- Back half of the cover round the first segment of a robot finger.
- Datum: knuckle axis; x toward the tip, y toward the back. The next joint is at x = 35 mm.
- It rests on a metal bar, 5.6 mm wide with its top at y = 4.5 mm, which has M1.6 threads at x = 21.5 and 26.5 mm. From x = 30.5 mm the bar rises into a round lug, 6 mm in radius about the next joint.
- A curved metal trim plate lies on top, held by the same two screws: x = 19.0 to 34.6 mm, up to 5.6 mm wide, 1 mm thick, inside radius 14 mm, underside at y = 7.3 mm.
- The front half's edge runs at y = 1.1 mm near the knuckle, drops to -1.1 mm by x = 17 mm and ends near -0.7 mm.
- A fixed guard bar at the knuckle reaches x = 7.2 mm, at y = 5.9 to 8.8 mm, with the finger straight.
- The knuckle's fixed housing, 13 mm wide, reaches x = 6.4 mm between the cover's flanks. On one side an angle sensor, 3.3 mm in radius about the knuckle axis, stands out 2 mm from it.
- The next segment's fork, 12.2 mm wide, turns inside the far end.
- Fingers stand at 18.5 mm pitch.
- Grip forces bypass it; it takes knocks. 150 a year, no moulding tools.

Without moulding tools, and with a curved seam and inside bosses, this cover is powder-printed in PA12 and painted.

The wall is 1 mm. Outside, the finger is at most 17.4 mm wide, which leaves a gap to its neighbour at 18.5 mm pitch. Inside, the 12.2 mm wide fork has room to turn.

A boss 5.2 mm wide stands on the metal bar and carries both screw holes. The screws pass through trim plate and boss into the bar, so they clamp the plate and the cover together and no plastic thread is needed.

The trim plate's recess would cut the 1 mm wall down to about 0.3 mm or less. A land beneath it restores about 1 mm along the middle, and 0.7 mm at the edges of the wide end, where the recess curves down. The land's underside, at y = 6.2 mm, passes 0.2 mm over the bar's lug.

On the back, the cover starts at x = 7.7 mm, 0.5 mm clear of the guard bar. Its edge follows the front half's S-shaped line with a 0.2 mm gap, so print and paint variations do not force the halves apart.

The model, in build123d:

```python
"""First back short."""

import functools
import math
from bisect import bisect
from build123d import *

FIRST = {"short": 35, "long": 42}  # base pivot to middle pivot
M16_CLEAR = 1.8
FIRST_BAR = (-3.5, 4.5)
PLATE_SCREWS = (13.5, 8.5)
FINGER_WALL = 0.9
SEAM = 0.2
GLUE = 0.08
FIRST_PLATE = (15.6, 4.4, 5.6)
FIRST_PLATE_Y = 7.3
PLATE_CROWN = 14
PLATE_SET_BACK = 0.4


def polar(r, angle):
    return r * math.cos(math.radians(angle)), r * math.sin(math.radians(angle))


def section(x, y0, y1, z0, z1, n_top, n_bottom, mid, skew, lean):
    """A closed outline across X at x. n: 2 is an ellipse, 3 full, 8 nearly square."""
    y, edges = (y0 + y1) / 2, []
    for side, high, n, back in ((y1, z1, n_top, 0), (y0, z1, n_top, 1), (y0, z0, n_bottom, 0), (y1, z0, n_bottom, 1)):
        full = 2 ** (-1 / n)
        k, more = min((full - 0.5) / 0.375, 1), max(full - 0.875, 0) / 0.078
        half = [(1, 0), (1, 0.6 * k + 0.3 * more), (0.7 + 0.3 * k, 0.3 + 0.6 * k + 0.1 * more)]
        poles = [((side - y) * u, mid + (high - mid) * v) for u, v in half + [p[::-1] for p in half[::-1]]]
        points = [(x + polar(a, lean)[1], y + polar(a, lean)[0], z + skew * a) for a, z in poles]
        edges.append(Edge.make_bezier(*(points[::-1] if back else points)))
    return Wire(edges)


def rounded(row, depth, how):
    """Rows that close an end over depth: a "dome", a "barrel", or "flat" with an edge of that radius."""
    x, y0, y1, z0, z1, _, _, mid, _, _ = row
    y, out = (y0 + y1) / 2, []
    for f in (0.1, 0.2, 0.3, 0.4, 0.5, 0.6, 0.7, 0.8, 0.87, 0.93, 0.97, 0.99, 0.998, 1):
        fy, fz = {"dome": (f, f), "barrel": (1, f), "flat": (1, 1)}[how]
        edge = abs(depth) * (1 - f) * (how == "flat")
        out.append((x + depth * (1 - (1 - f * f) ** (0.38 if how == "dome" else 0.5)), y + (y0 - y) * fy + edge, y + (y1 - y) * fy - edge, mid + (z0 - mid) * fz + edge, mid + (z1 - mid) * fz - edge, *row[5:]))
    return out


def even(rows, count):
    """Rows at even steps, on curves that pass through the given ones without overshooting."""
    steps = [math.hypot(b[0] - a[0], max(abs(v - u) for u, v in zip(a[1:5], b[1:5]))) for a, b in zip(rows, rows[1:])]
    rates = [[(v - u) / h for u, v in zip(a, b)] for a, b, h in zip(rows, rows[1:], steps)]
    slopes = [rates[0], *([2 * p * q / (p + q) if p * q > 0 else 0 for p, q in zip(a, b)] for a, b in zip(rates, rates[1:])), rates[-1]]
    starts, out = [sum(steps[:k]) for k in range(len(steps))], []
    for i in range(count):
        s = i * sum(steps) / (count - 1)
        k = bisect(starts, s) - 1
        t, h = (s - starts[k]) / steps[k], steps[k]
        out.append([(1 + 2 * t) * (1 - t) ** 2 * a + t * (1 - t) ** 2 * h * p + t * t * (3 - 2 * t) * b + t * t * (t - 1) * h * q
                    for a, b, p, q in zip(rows[k], rows[k + 1], slopes[k], slopes[k + 1])])
    return out


SEGMENT = Plane((0, 0, 0), x_dir=(1, 0, 0), z_dir=(0, 1, 0))  # rows stand high along +Y


def body(rows, wall=0.0, start=None, end=None, at=SEGMENT, count=16):
    """A smooth solid along X through rows, drawn in by wall. start, end: (depth, how) closes that end; an open end of a room runs past the body's."""
    rows = [(*r[:5], *(r[5] if isinstance(r[5], tuple) else (r[5], r[5])), r[6], *(r[7:] or (0, 0))) for r in rows]
    near = [(rows[max(k - 1, 0)], rows[min(k + 1, len(rows) - 1)]) for k in range(len(rows))]
    rows = [(r[0], *(r[i] + wall * math.hypot(1, (b[i] - a[i]) / (b[0] - a[0])) * (1 if i % 2 else -1) for i in range(1, 5)), *r[5:]) for r, (a, b) in zip(rows, near)]
    for way, how in ((1, start), (-1, end)):
        first, rest = (rows[0], rows[1:]) if way > 0 else (rows[-1], rows[-2::-1])
        first = (first[0] + way * (wall if how else -0.2 * (wall > 0)), *first[1:])
        rows = ((rounded(first, way * max(how[0] - wall, 1), how[1]) if how else [first]) + rest)[::way]
    return Solid.make_loft([at * section(*r) for r in even(rows, count)])


def outline(*corners):
    """A face from corners (x, y) or (x, y, radius)."""
    with BuildSketch(mode=Mode.PRIVATE) as sketch:
        points = [c[:2] for c in corners]
        clockwise = sum((b[0] - a[0]) * (b[1] + a[1]) for a, b in zip(points, points[1:] + points[:1])) > 0
        Polygon(*(points[::-1] if clockwise else points), align=None)
        for x, y, *radius in corners:
            if radius:
                fillet(sketch.vertices().sort_by_distance((x, y, 0))[0], radius[0])
    return sketch.sketch_local


def belt(*circles):
    """The face inside a belt round circles (x, y, radius), listed anticlockwise."""
    runs = []
    for (ax, ay, ar), (bx, by, br) in zip(circles, circles[1:] + circles[:1]):
        out = math.degrees(math.atan2(by - ay, bx - ax) - math.acos((ar - br) / math.hypot(bx - ax, by - ay)))
        runs.append((out, Vector(ax, ay) + Vector(polar(ar, out)), Vector(bx, by) + Vector(polar(br, out))))
    edges = []
    for (out, a, b), (next_out, c, _), (x, y, r) in zip(runs, runs[1:] + runs[:1], circles[1:] + circles[:1]):
        edges.append(Edge.make_line(a, b))
        if r:
            edges.append(Edge.make_three_point_arc(b, Vector(x, y) + Vector(polar(r, out + (next_out - out) % 360 / 2)), c))
    return Face(Wire(edges))


ALONG = {"X": (Plane.YZ, 1), "Y": (Plane.XZ, -1), "Z": (Plane.XY, 1)}


def prism(face, axis, a, b, edge=0):
    """The face drawn out along an axis from a to b; edge rounds both its ends."""
    plane, way = ALONG[axis]
    solid = Solid.extrude(plane.offset(way * a) * face.faces()[0], plane.z_dir * way * (b - a))
    return solid.fillet(edge, [e for f in solid.faces().filter_by(plane) for e in f.edges()]) if edge else solid


def rod(d, axis, at, a, b):
    """A round bar or hole along an axis from a to b."""
    return prism(Face(Wire.make_circle(d / 2, Plane((*at, 0)))), axis, a, b)


def cut(*shapes):
    for shape in shapes:
        add(shape, mode=Mode.SUBTRACT)


def keep(shape):
    add(shape, mode=Mode.INTERSECT)


def first_plate_plan(grow=0):
    length, near, far = FIRST_PLATE
    return belt((0.5, far / 2 - 0.5, 0.5 + grow), (0.5, 0.5 - far / 2, 0.5 + grow), (length - near / 2, 0, near / 2 + grow))


@functools.cache
def first_body(size, wall=0.0):
    length = FIRST[size]
    return body([(2, -8.6, 8.6, -8.6, 8.2, 3, 0), (12, -8.7, 8.7, -9, 8.3, 2.9, 0), (length - 12, -8.3, 8.3, -8.5, 8, 2.8, 0), (length + 1, -8.3, 8.3, -8, 7.9, 2.8, 0)], wall, count=10)


@functools.cache
def first_tube(size):
    """Both halves in one, cut back at each end as far as the joints bend."""
    length = FIRST[size]
    with BuildPart() as part:
        add(first_body(size))
        cut(first_body(size, FINGER_WALL + 0.1))
        keep(prism(outline((7.7, 10), (7.7, 4.6, 2), (3.7, 2.4, 1.5), (3.7, -1.6, 1), (7.7, -2.4, 1.5), (7.7, -10), (length - 11, -10), (length - 6.6, -3.4, 2), (length - 4.6, -1.5, 2), (length - 4.4, 3, 3),
                           (length - PLATE_SET_BACK, 6.2, 1), (length - PLATE_SET_BACK, 10)), "Z", -10, 10))
    return part.part


def first_seam(size, shift):
    """All that lies behind the S-shaped seam."""
    length = FIRST[size]
    return prism(outline((0, 1.2 + shift), (11, 1.2 + shift, 5), (17, -1 + shift, 5), (length, -0.6 + shift), (length, 12), (0, 12)), "Z", -10, 10)


def first_plate_place(size):
    return Location(Plane((FIRST[size] - PLATE_SET_BACK, FIRST_PLATE_Y, 0), x_dir=(-1, 0, 0), z_dir=(0, 1, 0)))


def plate_bed(plan):
    """The recess for a crowned plate."""
    return prism(plan, "Z", -2, 3) - rod(2 * (PLATE_CROWN - GLUE), "X", (0, -PLATE_CROWN), -3, 22)


size = "short"

length = FIRST[size]
with BuildPart() as part:
    add(first_tube(size))
    keep(first_seam(size, SEAM / 2))
    add(prism(belt((length - PLATE_SCREWS[0], 0, 2.6), (length - PLATE_SCREWS[1], 0, 2.6)), "Y", FIRST_BAR[1], FIRST_PLATE_Y - 0.1))
    add(prism(outline((length - 16.5, -3), (length - PLATE_SET_BACK, -3.8), (length - PLATE_SET_BACK, 3.8), (length - 16.5, 3)), "Y", FIRST_PLATE_Y - 1.1, FIRST_PLATE_Y - 0.1))
    cut(first_plate_place(size) * plate_bed(first_plate_plan(0.15)), *[rod(M16_CLEAR, "Y", (length - x, 0), 3, 10) for x in PLATE_SCREWS])

result = part.part
```
